Inside a drone's inner wing, three carbon sleeves run side by side along the span. The middle one holds the outer wing's spar, and its bending has to reach the large front one. This part joins them at one station; a second tie further out completes the couple.

Sleeves, as distance behind the leading edge and height over the wing's underside: 18 mm diameter at 78 / 15, 14 mm at 99 / 13, and 12 mm at 185 / 12.

At 4 g the middle sleeve pushes on this tie with 220 N, up or down. The lower 3 mm of the wing is taken by its skin. The upper surface is 34 mm high at 78, 33 mm at 125 and 23 mm at 196, and 2.5 mm of foam must stay over the part. Along the span, 10 mm is free. The sleeves are threaded through at assembly. Every gram counts. Yearly need: 2,000.

The load passes between parallel tubes, so a plate across them with three holes is the direct answer. I cut it by laser from 6 mm birch plywood. On the 14 mm sleeve it bears 220 / (14 × 6) = 2.6 MPa.

The holes are 0.2 mm over the sleeves, enough to thread them and thin enough for glue. Between the two loaded holes 4.9 mm of wood remains.

These two sleeves are 21 mm apart, so the 220 N also twists the plate: 220 × 0.021 = 4.6 N m. That is why it reaches back to the rear sleeve, 107 mm from the front one, where 43 N holds the twist.

The plate is 25 mm high at the loaded sleeves and falls to 17 mm at the rear, under the wing's curve. The long arm carries little, so a 58 x 11 mm window lightens it. Window corners of 5 mm and outer corners of 2 mm avoid sharp notches.

CAD program (CadQuery, mm):

```python
"""Inner tie, lying flat: x runs forward from the wing's leading edge, so places behind it are negative; y is the height over the wing's underside."""

import cadquery as cq

SHEET = 3
# Tubes: y, h, d
MAIN_JOINER, REAR_JOINER, OUTER_SPAR = (-78, 15, 16), (-185, 12, 10), (-99, 13, 12)
MAIN_SLEEVE, REAR_SLEEVE, SPAR_SLEEVE = [(y, h, d + 2) for y, h, d in (MAIN_JOINER, REAR_JOINER, OUTER_SPAR)]
TIE_T, TIE_SLIP, TIE_WINDOW = 6, 0.2, (-142, 14, 58, 11)
INNER_TIE = [(-65, SHEET), (-65, 28), (-125, 28), (-196, 20), (-196, SHEET)]

tubes = [MAIN_SLEEVE, SPAR_SLEEVE, REAR_SLEEVE]
x, y, length, height = TIE_WINDOW

tie = cq.Workplane("XY").polyline(INNER_TIE).close().extrude(TIE_T).edges("|Z").fillet(2)

for tube_y, tube_h, tube_d in tubes:
    bore = cq.Workplane("XY").center(tube_y, tube_h).circle((tube_d + TIE_SLIP) / 2).extrude(TIE_T)
    tie = tie.cut(bore)

window = cq.Workplane("XY").center(x, y).rect(length, height).extrude(TIE_T).edges("|Z").fillet(5)
tie = tie.cut(window)

result = tie
```
